When a circuit breaker opens, its crossbar runs into two oil dampers, which take 24 J from it in the last 10 mm; each pushes back with 1.2 kN on average and an estimated 1.7 kN at the peak. The bar is covered there by laminate spacers, 35 mm in outer diameter and 27.2 mm long, each between a spring strap and a pole's boss, and this part protects a spacer from its damper's hardened steel button. The button is 10 mm across with a flat of 7 mm, and meets the bar square to its axis, 11.3 mm from the spacer's outer end; 800 parts a year cover both sides. When the breaker closes, the bar comes up under an arc chute: its axis stops 18.8 mm from the lower edge of the chute's side wall, whose inner face lies 18.6 mm from the spacer's outer end.

A steel ring round the laminate takes the button's blow on a small spot and hands it on over a large one: 1,700/(12 × 35) = 4.0 MPa on the spacer.

On the ring itself the contact is a short line, a flat of 7 mm against a radius of 20.6 mm. The pressure there is 0.418 × √(1,700 × 210,000/(7 × 20.6)) = 660 MPa. Mild steel begins to yield under such a line at about 1.8 × 235 = 420 MPa and would slowly flatten, so the ring is 42CrMo4.

It is 12 mm long, which covers the button with 1 mm to spare at each end, and is glued 5.3 mm inside the spacer's outer end. The arc chute forbids a much longer one there: on closing, the ring rises 20.6 − 18.8 = 1.8 mm into the chute's mouth. A ring of 14 mm, centred on the button and so 4.3 mm inside the spacer's end, would pass only 18.6 − 18.3 = 0.3 mm beside the side wall, and the chute's play on its screws alone is 0.3 mm each way. That ring could land on the wall and keep the contacts from closing fully. At 12 mm, 18.6 − 17.3 = 1.3 mm is left beside the wall.

The shape is a plain tube with a 3 mm wall, so it is sawn from drawn tube, tumbled to take off the burrs, and blackened. Its bore of 35.3 mm leaves 0.14 mm all round for the adhesive that holds it on the spacer.

CAD program (CadQuery, mm):

```python
"""Strike ring. Bonded on an outer spacer, where the crossbar meets a damper."""

import cadquery as cq

STRIKE_RING = (41.275, 3, 12)


def sleeve(outside, bore, length):
    return cq.Workplane("XY").circle(outside / 2).circle(bore / 2).extrude(length)


outside, wall, length = STRIKE_RING

result = sleeve(outside, outside - 2 * wall, length)
```
